A coloured button closes the round boss on each side of a robot's skirt, at ankle height.

- Seat: a flat about 46.6 mm across, beyond which the boss rounds away. The seat's axis points outward and 15° upward, and its middle is 231 mm above the floor.
- There is an 8 mm hole in the middle of the seat, through a 4 mm plastic wall. Behind it is open space.
- The cap must sit central on the flat without adjustment.
- Loads: shoes, trolleys and vacuum cleaners knock it from the side. It carries nothing.
- Colour: deep blue and glossy. Scuffs must not show another colour underneath.
- Indoor use, wiped daily.
- Quantity: 600 a year.

Scuffs must stay blue, so the colour has to run right through. I turn the cap from blue cast acrylic rod and polish it. For 600 small round pieces that needs no mould.

The cap is 46 mm across and nearly fills the flat of the boss. Its rim is only 1.5 mm high, and from there the face domes by 6 mm. A shoe that strikes it from the side meets a low edge and slides over the curve.

A stem of 7.9 mm diameter, in one piece with the cap, enters the 8 mm hole and centres it. The stem is 5 mm long, so it passes right through the 4 mm wall and gives the adhesive the hole's full depth as well as the flat seat.

CAD program (CadQuery, mm):

```python
"""Ankle cap."""

import math

import cadquery as cq

ANKLE_BOSS = ((230, 0, 231), 15, 28, 35, 34, 23, 9, 6)
CAP_STEM, CAP_STEM_L, CAP_RIM, GLUE_PLAY = 8, 5, 1.5, 0.1


def cap_sizes(boss):
    """Radius, rim, rise of the dome, stem's radius and length."""
    return boss[5], CAP_RIM, round(boss[5] / 4), (CAP_STEM - GLUE_PLAY) / 2, CAP_STEM_L


def dome_radius(radius, rise):
    return (radius ** 2 + rise ** 2) / (2 * rise)


boss = ANKLE_BOSS

radius, rim, rise, stem, length = cap_sizes(boss)
dome = dome_radius(radius, rise)
dome_mid = (radius / 2, rim + rise - dome + math.sqrt(dome ** 2 - (radius / 2) ** 2))

cap = (
    cq.Workplane("XZ")
    .moveTo(0, rim + rise)
    .lineTo(0, -length)
    .lineTo(stem, -length)
    .lineTo(stem, 0)
    .lineTo(radius, 0)
    .lineTo(radius, rim)
    .threePointArc(dome_mid, (0, rim + rise))
    .close()
    .revolve(360, (0, 0, 0), (0, 1, 0))
)

result = cap
```
